Design the smooth rear cover of a robot's trunk; 100 a year, indoors. Places: aside (left positive)/height over the hip axis; depths: from the frame's rear face.

The frame has M3 threads at ±76/505, ±64/303 and ±62/212. The outer form is fixed: flat at 46 deep to 510, then 26 at 560, with flanks through 56/206 (46 deep), 103/203 (6) and 146/473 (8), and sides through 103/203, 114/350, 148/444, then up through 138/491, leaning in by 15 degrees. The front cover meets it 42 mm ahead of the frame face, a trim at 206, a deck above 514 to 540. Through the front joint pass the shoulder shafts, 31 mm, at ±138/491, and cable grommets, 8 mm, at ±145/436. Each shaft has a stop cam: its root, in the opening, reaches 19.5 mm from the shaft's axis, and its tip turns inside the cover, 31 mm from the axis and from 2.8 mm under the outer face.

It holds a 22 mm stop button at 0/486, struck with up to 100 N; a switch, 19.2 x 12.9, at -36/486; an 8 mm socket at 36/486; and an M16 socket at -16/356. Air from a 92 mm fan leaves here.

This is a large, smooth face, so I print it in tough resin, which sands and paints well, with a 2.2 mm wall.

The stop button decides the inside. Round it the wall grows to a 5 mm pad, between two ribs 38 mm apart, each 3 mm wide and 14 mm deep. Only the upper rib lies between screws, which are 152 mm apart. If it takes a 100 N blow alone, it sees 100 x 152 / 4 / 98 = 39 MPa. A tough resin bears about 45 MPa, so it holds, with little to spare; the lower rib and the skin help.

Six 9.6 mm bosses reach in to the frame, with 3 mm under each screw head. Their holes are 3.8 mm for M3, because the screws stand up to 293 mm apart in height and a print shrinks unevenly.

Eighteen slots of 40 x 5 mm, in two columns, let out the air through about 3,500 mm². They are too narrow for a finger. The shoulder openings are 41 mm across, which clears the shafts by 5 mm and the roots of their cams by 1 mm.

At their full 2.2 mm, the side walls would stand only 0.6 mm off the turning cams. The screw holes' play of 0.4 mm and 0.3% of shrinkage over 138 mm, another 0.4 mm, could close that gap. So the wall is thinned from inside to 1.4 mm, out to 33 mm from each shaft's axis, which leaves 1.4 mm. The cams turn inside the front cover too, so I ask its designer to thin that wall likewise, to 1.4 mm out to 33 mm.

The part in CadQuery (millimetres):

```python
"""Back. With the air outlet and the holes for stop button, main switch, charge socket and network socket.
x points to the robot's left, y to the back and z up from the hip axis; the frame's rear face is at y = 42."""

import math
import cadquery as cq

ARM_X = 190
SHOULDER_Z = 505
SHOULDER_TILT = 15
CAP_HEAD = 5.5
WALL = 2.2
SEAM = 0.3
BOSS_D = 9.6
BOSS_FLOOR = 3
ARMPIT_Z, GROMMET = 436, 8  # where an arm's cable leaves the torso
BACK_Y = 88
GRILLE_Z = 395
RIB, WAIST = (148, -28, 444), (114, -43, 350)
BELLY_LOW, FLANK_LOW = (43, -82, 206), (103, -36, 203)
TRIM_LOW = (42, -48, 163)
FLANK_AT = 54
BACK_SEAM = [(58, 514), (73, 540), (103, 535), (160, 531)]
FRAME_Y = 37
FRAME_T = 5
BACK_SCREWS = [(-76, 505), (76, 505), (-64, 303), (64, 303), (-62, 212), (62, 212)]
BACK_HOLE = 3.8  # wide for M3: the back's screws stand far apart, and a print shrinks unevenly
STOP_AT, SWITCH_AT, JACK_AT, NETWORK_AT = (0, 486), (-36, 486), (36, 486), (-16, 356)
STOP_PAD, STOP_RIB = 5, (19, 14)  # thickness; ribs above and below the button, and their depth
CAM_WALL, CAM_ROOM_R = 1.4, 33  # the side wall where the shoulder's stop cam turns behind it, and how far that reaches from the shaft's axis


def shoulder_axis(s, at=0):
    """A plane across the shoulder pitch axis, at inward of the roll axis; z points outward."""
    tilt = math.radians(SHOULDER_TILT)
    out = cq.Vector(s * math.cos(tilt), 0, math.sin(tilt))
    return cq.Plane(cq.Vector(s * ARM_X, 0, SHOULDER_Z) - out * at, xDir=(0, s, 0), normal=out)


def both(points):
    """Half an outline and its mirror image about x = 0."""
    return [*points, *((-x, y) for x, y in reversed(points) if x)]


def plain(plane, d, depth):
    """Hole cutters start on the plane and point to its -z, as their screws do."""
    return cq.Workplane(plane).circle(d / 2).extrude(-depth)


def facet(a, b, c):
    """The plane through three corners, facing out of the torso."""
    a, b, c = cq.Vector(*a), cq.Vector(*b), cq.Vector(*c)
    normal = (b - a).cross(c - a)
    outward = normal.dot(a - cq.Vector(0, 0, GRILLE_Z)) > 0
    return cq.Plane(a, normal=normal if outward else normal * -1)


def along(a, b, way):
    """The facet through two corners that runs along the x or y axis."""
    return facet(a, b, [p + w for p, w in zip(a, way)])


def gem(facets, wall):
    """The convex solid inside the facets and their mirror images, behind the side seam and above the trim."""
    body = cq.Workplane(origin=(0, SEAM / 2, BELLY_LOW[2] + SEAM)).box(400, 150, 400, centered=(True, False, False))
    for plane in facets:
        o, n = plane.origin, plane.zDir
        for s in (1, -1) if abs(n.x) > 1e-6 else (1,):
            side = cq.Plane((s * o.x, o.y, o.z), normal=(s * n.x, n.y, n.z))
            body = body.cut(cq.Workplane(side).workplane(offset=-wall).rect(2000, 2000).extrude(1000))
    return body


def torso_skin(wall=0.0):
    X, Y = (1, 0, 0), (0, 1, 0)
    back = [
        shoulder_axis(1, FLANK_AT),
        cq.Plane((0, BACK_Y, 0), normal=Y),
        along((0, BACK_Y, 510), (0, 68, 560), X),
        facet((56, BACK_Y, 206), (103, 48, 203), (146, 50, 473)),
    ]
    trim = along((0, BACK_Y, 206), (0, 50, TRIM_LOW[2]), X)
    flare = along(WAIST, RIB, Y)
    core = gem([*back, trim, along(FLANK_LOW, WAIST, Y)], wall)
    ribs = gem([*back, flare, cq.Plane((0, 0, 300), normal=(0, 0, -1))], wall)
    return core.union(ribs)


def armpit(s, out=0.0):
    """The grommet's place on the flare of the ribs, in the seam of chest and back; z points outward."""
    up = cq.Vector(RIB[0] - WAIST[0], 0, RIB[2] - WAIST[2]).normalized()
    normal = cq.Vector(s * up.z, 0, -up.x)
    at = cq.Vector(s * (RIB[0] + (ARMPIT_Z - RIB[2]) * up.x / up.z), 0, ARMPIT_Z)
    return cq.Plane(at + normal * out, xDir=(0, s, 0), normal=normal)


body = torso_skin().cut(torso_skin(WALL))
for s in (-1, 1):
    body = body.cut(plain(shoulder_axis(s, FLANK_AT - 5), 41, 20))
    body = body.cut(plain(shoulder_axis(s, FLANK_AT + CAM_WALL), 2 * CAM_ROOM_R, WALL))  # thins the wall from inside
    body = body.cut(plain(armpit(s, WALL / 2), GROMMET, 2 * WALL))

above = cq.Workplane("XZ").polyline(both([*BACK_SEAM, (BACK_SEAM[-1][0], 700)])).close().extrude(200, both=True)
body = body.cut(above)

# a pad between two ribs takes the blow on the stop button
pad = cq.Workplane(origin=(STOP_AT[0], BACK_Y - STOP_PAD, STOP_AT[1])).box(
    2 * STOP_RIB[0], STOP_PAD - WALL / 2, 2 * STOP_RIB[0], centered=(True, False, True)
)
body = body.union(pad)
within = torso_skin(WALL / 2)
for k in (-1, 1):
    rib = cq.Workplane(origin=(0, BACK_Y - STOP_RIB[1], STOP_AT[1] + k * STOP_RIB[0])).box(
        300, STOP_RIB[1], 3, centered=(True, False, True)
    )
    body = body.union(rib.intersect(within))

grille = cq.Workplane("XZ", origin=(0, BACK_Y, 410)).rarray(46, 9, 2, 9).slot2D(40, 5).extrude(STOP_PAD + 1)
openings = (
    cq.Workplane("XZ", origin=(0, BACK_Y, 0))
    .pushPoints([STOP_AT])
    .circle(22.3 / 2)  # IEC 60947-5-1, 22 mm
    .pushPoints([SWITCH_AT])
    .rect(19.2, 12.9)
    .pushPoints([JACK_AT])
    .circle(8.2 / 2)
    .pushPoints([NETWORK_AT])
    .circle(16.3 / 2)  # IEC 61076-2-109, M16 panel thread
    .extrude(STOP_PAD + 1)
)
body = body.cut(grille).cut(openings)


def rods(d, y, length):
    """Cylinders at the back's screws, from y to the back."""
    return cq.Workplane("XZ", origin=(0, y, 0)).pushPoints(BACK_SCREWS).circle(d / 2).extrude(-length)


# Screw bosses that rise from the frame to the back's skin, with their holes
frame_face = FRAME_Y + FRAME_T
body = body.union(rods(BOSS_D, frame_face, 90).intersect(within))
body = body.cut(rods(CAP_HEAD + 1, frame_face + BOSS_FLOOR, 90 - BOSS_FLOOR))
body = body.cut(rods(BACK_HOLE, frame_face, BOSS_FLOOR))

result = body
```
